Where each cross tube of a tracked carrier butts against a track beam, the joint needs stiffening. Take the beam wall's face as y = 0 and its lower edge as z = 0. The wall is 6 mm thick and 54 mm high. The tube is 60 wide and 40 high, from z = 7 to z = 47, and runs away from the wall. Behind the wall stands an 8 mm cross web, centred 34 mm to one side of the tube's middle; the load should reach it directly.

A 50 mm square post stands centrally on the tube, from 16 to 66 mm off the wall. In the worst case 2.4 kN and 194 N·m pass through the joint. There are six joints a machine, 900 a year, all exposed to wet soil.

A tube pushing on a 6 mm wall bends the wall unless something stiff lies in line behind it. The web is there already, so I put a plate flat against the tube's side, 8 mm thick, which centres it on the web at 34 mm.

At the wall it uses the full 54 mm of height. It keeps that for 24 mm, then tapers to the tube's own 40 mm, at 38 mm out along the bottom and 66 mm along the top. It therefore ends level with the post's far face, and its edges can be welded along the tube.

If the plate carried the whole 194 N·m at the wall, its modulus of 3,888 mm³ would give 50 MPa, low for S235. It is a plain laser-cut profile with no bends, and paints with the frame.

The model, in build123d:

```python
"""Beam gusset."""

from functools import cache
from build123d import *

THICK_PLATE = 8
BEAM_Z = (146, 200)
CROSS_H = 40
CROSS_Z = 153
BEAM_GUSSET_L = 66
BEAM_GUSSET_HEEL = (24, 38)
POST_S = 50
DECK_Z = 440
DECK_T = 2.5
UNDER_DECK = DECK_Z - DECK_T


def outline(points, plane=Plane.XY):
    """A closed outline; a corner (u, v, r) is rounded."""
    with BuildSketch(plane) as sketch:
        Polygon(*[p[:2] for p in points], align=None)
        for u, v, r in (p for p in points if len(p) > 2 and p[2]):
            fillet(sketch.vertices().sort_by_distance((u, v, 0))[0], r)
    return sketch.sketch


POST_Z = (CROSS_Z + CROSS_H, UNDER_DECK - POST_S)


@cache
def make_beam_gusset():
    """y = 0 is the wall's face, and the plate runs from it toward -y; the wall's lower edge is z = 146 here, not 0."""
    (low, high), (heel, toe) = BEAM_Z, BEAM_GUSSET_HEEL
    corners = [(0, low), (0, high), (-heel, high), (-BEAM_GUSSET_L, POST_Z[0]), (-BEAM_GUSSET_L, CROSS_Z), (-toe, CROSS_Z), (-heel, low)]
    with BuildPart() as gusset:
        extrude(outline(corners, Plane.YZ), THICK_PLATE / 2, both=True)
    return gusset.part


result = make_beam_gusset()
```
